The gripper of a toy arm is carried on the end of a round polycarbonate tube, 14 mm outside and 12 mm inside. This part joins the two, and lets the child set the gripper at any angle about the tube.

- The gripper has two plywood plates that must stand 9 mm apart, one in front of the tube's end and one behind it. The rear plate has a 14.3 mm hole that the tube passes through.
- Two M5 bolts draw the plates together with up to 600 N in all. They pass 13 mm from the axis on opposite sides.
- Keep the pressure on the plywood under 5 MPa.
- A flat bar, 7 × 6 mm, slides through on the axis.
- The gripper pushes back on the tube with up to 100 N, and the tube pulls back on the gripper with up to 92 N.

One per toy, 100,000 a year.

Friction between two flat faces gives any angle, so the part is a plain round collar that the plates clamp. I mould it in polycarbonate, which bonds to the tube with solvent.

It is 9 mm long and so sets the gap between the plates. The bolts' inner edges are 10.5 mm from the axis; a 20 mm diameter clears them by 0.5 mm and gives the widest faces. The rear face is the smaller, an annulus from 15.2 to 20 mm: 600 N on 133 mm² is 4.5 MPa.

The tube sits in a 14.2 mm socket, 7 mm deep. A 2 mm lip at the front stops on the tube's end and takes the 100 N push directly. The bond takes the 92 N pull, at about 0.3 MPa. The lip's 12 mm hole matches the tube's bore and lets the bar through.

CAD program (CadQuery, mm):

```python
"""Rod collar. Front face on z = 0. It is glued on the inner tube's end, and the cross bolts clamp it between the cross plates, which sets the head's angle.
Its wide faces keep the plywood under 5 MPa."""

from math import radians, tan
import cadquery as cq

PLAY = 0.3  # the bevel round the front face
SLIP = 0.2  # a moulding that slips on a bar or tube, and a glued seat
ROD_D = 14
ROD_BORE = 12
ROD_COLLAR_D, ROD_COLLAR_LIP = 20, 2  # the collar that carries the head; its lip stops on the tube's end
CAP_DRAFT = 0.6
PAD_GAP = 9


def lean(depth, angle):
    return depth * tan(radians(angle))


r, socket = ROD_COLLAR_D / 2, (ROD_D + SLIP) / 2
collar = (
    cq.Workplane("XZ")
    .polyline([
        (ROD_BORE / 2, 0),
        (r - lean(PAD_GAP, CAP_DRAFT) - PLAY, 0),
        (r - lean(PAD_GAP, CAP_DRAFT), PLAY),
        (r, PAD_GAP),
        (socket + 0.5, PAD_GAP),
        (socket + lean(PAD_GAP, CAP_DRAFT), PAD_GAP - 0.4),
        (socket, ROD_COLLAR_LIP),
        (ROD_BORE / 2, ROD_COLLAR_LIP),
    ])
    .close()
    .revolve(360, (0, 0, 0), (0, 1, 0))
)

result = collar
```
